An obstacle sonar looks out above the nose of an underwater vehicle. Design the support that holds it over the structure below.

X runs aft from the nose tip; heights are from the body axis.

- Below: a 20 mm aluminium plate, top at height 10, 200 wide about the centre line; welded joint. A nut at X 350 on the centre line must stay within reach of a socket.
- Above: the sonar's flat foot at height 150, with four M6 screws on a 60 (along X) × 120 grid, centred at X 335 on the centre line.
- Sonar: 4 kg, its axis at height 212. Its body runs from X 124 to 391, with its weight centred near X 255.
- Round it: the skin's inside radius is 198 at X 290 and 230 at X 380.
- Handling shock: 5 g in any direction.
- Flooded with seawater.
- Quantity: 6 a year.

A nut sits right under the sonar, so a post on the centre line is out. The stand is a C instead: a top for the sonar, one upright 93 to 101 mm to starboard, and a 60 mm foot turned back inward. The foot stops 41 mm from the centre line, and the port side stays open for a socket.

It is cut and folded from 8 mm 5052-H32 sheet, 90 mm long. Two bends of 12 mm inside radius make it, with no tooling, and the foot is welded down. The four M6 holes are tapped straight into the top.

A shock to port and down is the worst case: 4 kg × 5 g = 196 N, acting 194 mm above the foot and 97 mm to one side of the upright, so on a lever of up to 217 mm. That is 42.5 N m. The sonar's own weight, 97 mm to one side of the upright, adds 3.8 N m, and 46.3 N m on a 90 × 8 mm section is 48 MPa. The sonar's weight also lies 80 mm ahead of the stand's middle, so the sideways part of the shock, 175 N, twists the upright with 14 N m. That is 8 MPa of shear, and makes 50 MPa in all.

The weld sets the thickness, as 90 MPa or so is all that the metal keeps beside it. Sheet of 6 mm would reach those 90 MPa and have no margin there; 8 mm has a factor of 1.8.

The model, in CadQuery:

```python
"""Sonar stand. x = 0 is at X 335, y points to starboard from the centre line, and z = 0 lies 10 below the body axis."""

import cadquery as cq

FRAME_T = 8  # 6 would have no margin beside the weld
FRAME_BEND_R = 12
YOKE_T = 20
STAND_L = 90
STAND_H = 160
STAND_W = 176
STAND_FOOT = 60
STAND_SCREWS = (60, 120)


def c_section(y0, y1, foot, z0, z1):
    t = FRAME_T
    return [
        (y1 - foot, z0),
        (y1, z0),
        (y1, z1),
        (y0, z1),
        (y0, z1 - t),
        (y1 - t, z1 - t),
        (y1 - t, z0 + t),
        (y1 - foot, z0 + t),
    ]


STAND_SECTION = c_section(-75, STAND_W - 75, STAND_FOOT, YOKE_T, STAND_H)

stand = (
    cq.Workplane("YZ")
    .polyline(STAND_SECTION)
    .close()
    .extrude(STAND_L / 2, both=True)
)

# inside of the bends, then outside
stand = stand.edges("|X and >>Y[-2]").fillet(FRAME_BEND_R)
stand = stand.edges("|X and >Y").fillet(FRAME_BEND_R + FRAME_T)

stand = (
    stand.copyWorkplane(cq.Workplane("XY", origin=(0, 0, STAND_H)))
    .rarray(*STAND_SCREWS, 2, 2)
    .hole(6, FRAME_T)
)

result = stand
```
